A chest pack hangs on two shoulder loops of 25 mm webbing. Left alone, the loops can slide off the shoulders, so they are to be joined behind the wearer by a side-release buckle. This part links one loop to one half of the buckle; the same part serves on the other side.

Measured from the buckle's centre, the loop's centreline is 62 mm away, and the buckle's 3 mm bar is at 20 mm. The buckle takes 20 mm webbing. The wearer may lean on the strap in a wheelchair, so it should lie flat. The worst pull is 50 N, when a cable from the pack is snagged. The distance must adjust to the wearer's back, at the buckle's plug half; the socket half is fixed for good. 40 a year.

The buckle fixes the width at 20 mm, and plain webbing 1.5 mm thick is ample: 50 / (20 x 1.5) = 1.7 MPa. It also lies flat under a leaning back, with no hard parts of its own.

One end lies across the full 25 mm of the shoulder loop, out to its far edge at 74.5 mm, so the seam can use the whole width. From there the webbing runs to the buckle's bar, goes round it and returns on itself. The returning tail reaches 50 mm past the bar. At the plug half most of that can be let out for a broader back; at the socket half it is sewn down.

All this takes about 112 mm of webbing. It is a straight piece, cut to length by laser, which also melts the ends so that they don't fray.

The part in FreeCAD (millimetres):

```python
"""Back strap. Two of them and a buckle join the shoulder loops behind the wearer, so that these can't slide off."""

import math
import FreeCAD as App
import Part
from FreeCAD import Vector

LAP_GAP = 0.05
BAND_W = 20
WEB_T = 1.5
BUCKLE_BAR = 20
BUCKLE_BAR_D = 3
STRAP_W = 25
STRAP_X = 62
STRAP_BEND = 10
BACK_TAIL = 50


def sin(degrees):
    return math.sin(math.radians(degrees))


def cos(degrees):
    return math.cos(math.radians(degrees))


def tape_course(pulleys, lead=0, tail=0):
    """The centre line of a tape laid round pulleys (u, v, radius; positive to the left, 0 at a free end).
    Gives its steps as (start, heading, length, radius, turn); lead and tail are its lengths on the first and last pulley."""
    runs = []
    for (u0, v0, r0), (u1, v1, r1) in zip(pulleys, pulleys[1:]):
        span = math.hypot(u1 - u0, v1 - v0)
        runs.append((math.degrees(math.atan2(v1 - v0, u1 - u0) - math.asin((r1 - r0) / span)), math.sqrt(span ** 2 - (r1 - r0) ** 2)))
    steps = []
    for k, (u, v, r) in enumerate(pulleys):
        before = runs[k - 1][0] if k else runs[0][0] - (math.degrees(lead / r) if r else 0)
        after = runs[k][0] if k < len(runs) else runs[-1][0] + (math.degrees(tail / r) if r else 0)
        if r:
            turn = math.copysign((math.copysign(1, r) * (after - before)) % 360, r)
            steps.append((Vector(u + r * sin(before), 0, v - r * cos(before)), before, math.radians(turn) * r, r, turn))
        if k < len(runs):
            steps.append((Vector(u + r * sin(after), 0, v - r * cos(after)), after, runs[k][1], 0, 0))
    return steps


def back_strap_course():
    """From its end on a shoulder strap, round a bar of the back buckle, and back on itself."""
    fold, lap = (BUCKLE_BAR_D + WEB_T) / 2, WEB_T + LAP_GAP
    return tape_course([(STRAP_X + STRAP_W / 2, -fold, 0), (BUCKLE_BAR, 0, -fold), (BUCKLE_BAR + 14, lap - fold + STRAP_BEND, STRAP_BEND), (BUCKLE_BAR + BACK_TAIL, lap - fold, 0)])


course = back_strap_course()
width = BAND_W
thickness = WEB_T


def edge(step, side, share):
    start, heading, length, r, turn = step
    left = lambda angle: Vector(-sin(angle), 0, cos(angle))
    if r:
        return start + left(heading) * r + left(heading + turn * share) * (side * thickness / 2 - r)
    return start + Vector(cos(heading), 0, sin(heading)) * (length * share) + left(heading) * (side * thickness / 2)


# out along one side of the tape, across its end, and back along the other side
outline = []
for side, steps, shares in ((1, course, (0, 0.5, 1)), (-1, course[::-1], (1, 0.5, 0))):
    for step in steps:
        points = [edge(step, side, share) for share in shares]
        if step[3]:
            outline.append(Part.Arc(*points).toShape())
        else:
            outline.append(Part.makeLine(points[0], points[-1]))
    outline.append(Part.makeLine(points[-1], edge(steps[-1], -side, shares[-1])))

profile = Part.Face(Part.Wire(outline))
result = profile.translated(Vector(0, -width / 2, 0)).extrude(Vector(0, width, 0))
Part.show(result)
```
